A mower's cutter motor hangs in a cup that moves up and down through a hole in the sealed chassis. Close the gap round the cup. 10,000 a year.

z = 0 is the top of the motor plate at middle height; all radii are from the cup's axis.

- Below: clamped between the plate and the cup's floor, 2.4 apart, outside a land of radius 29.3.
- Above: clamped between the chassis floor, top face at z 44, and a flange 2.4 above it, of radius 59. The floor's hole has a radius of 50.
- Cup: radius up to 35.4, with three guides that begin at z 26 with a radius of 37.3 and widen to 37.6 at z 59.
- Outside, a ring rib leaves radius 59 free.
- Travel: 15 down, 16.5 up.
- Only the cutter's weight, 12.5 N, pulls it down, so the seal may take no more than half of that.
- Wet clippings, sun at the edges, frost in storage.

The small weight decides the shape: the seal has to follow 15 mm downward with little force. I use EPDM of 50 Shore A, which stands weather and frost, with five flat folds. Each is 10 mm deep, and the wall is only about 1 mm thick, so the folds open by bending instead of stretching. I estimate 5 N at the lowest position; this is to be tested.

The folds lie between the cup's guides and the hole: their rounded tips keep at least 0.5 mm inside and about 1 mm outside. The piece is moulded at its middle height, so it is slack there and travel is shared between drawing out and folding up.

Each end is a 1.5 mm flange with a bead 3.1 mm high. The 2.4 mm gaps squeeze the beads by 0.7 mm, nearly a quarter. The beads sit at radii 32.5 and 55, and the necks beside them are 2.6 mm thick.

Moulding round a mandrel suits the undercut folds, since soft rubber can be stripped off.

The part in CadQuery (millimetres):

```python
"""Bellows, at middle height. The brief's z = 0, the top of the motor plate, lies at z = 74 here.

Flat, deep folds in 50 Shore A, so that the cutter's own weight draws it out to the lowest position.
"""

import cadquery as cq

WALL = 3
FLOOR_Z = 115
GUARD_Z = 71
PLATE_TOP = GUARD_Z + WALL
GASKET = 1.5
BEAD = 3.1
BELLOWS_R = (38.5, 48.5)
BELLOWS_WALL = 1.3
BELLOWS_FOLDS = 5
BELLOWS_ENDS, BEAD_R = (30, 58), (32.5, 55)  # at the foot, at the top


def bellows_line():
    """The middle of the bellows' wall, from the motor plate up to the chassis floor."""
    z0, z1, n = PLATE_TOP + GASKET + 2, FLOOR_Z - 1, 2 * BELLOWS_FOLDS - 1
    return [(BELLOWS_R[0], PLATE_TOP + GASKET), *((BELLOWS_R[k % 2], z0 + (z1 - z0) * k / n) for k in range(n + 1)), (BELLOWS_R[1], FLOOR_Z + WALL)]


line, floor, t, (foot, rim) = bellows_line(), FLOOR_Z + WALL, BELLOWS_WALL, BELLOWS_ENDS
outer, inner = [(r + t, z) for r, z in line], [(r - t, z) for r, z in line]
section = (
    cq.Sketch()
    .polygon([(foot, PLATE_TOP), (outer[0][0], PLATE_TOP), *outer[1:], (rim, floor), (rim, floor + GASKET), (inner[-1][0], floor + GASKET), *inner[-2::-1], (foot, PLATE_TOP + GASKET), (foot, PLATE_TOP)])
    .vertices(cq.selectors.BoxSelector((0, line[2][1] - 1, -1), (rim + 1, line[-2][1] + 1, 1)))
    .fillet(0.5)
    .reset()
)
bellows = cq.Workplane("XZ").placeSketch(section).revolve(360, (0, 0, 0), (0, 1, 0))
for r, z in zip(BEAD_R, (PLATE_TOP, floor)):  # a bead on each flange seals
    bead = (
        cq.Workplane("XZ")
        .polyline([(r - 1.8, z + 1), (r + 1.8, z + 1), (r + 0.7, z + BEAD), (r - 0.7, z + BEAD)])
        .close()
        .revolve(360, (0, 0, 0), (0, 1, 0))
    )
    bellows = bellows.union(bead)

result = bellows
```
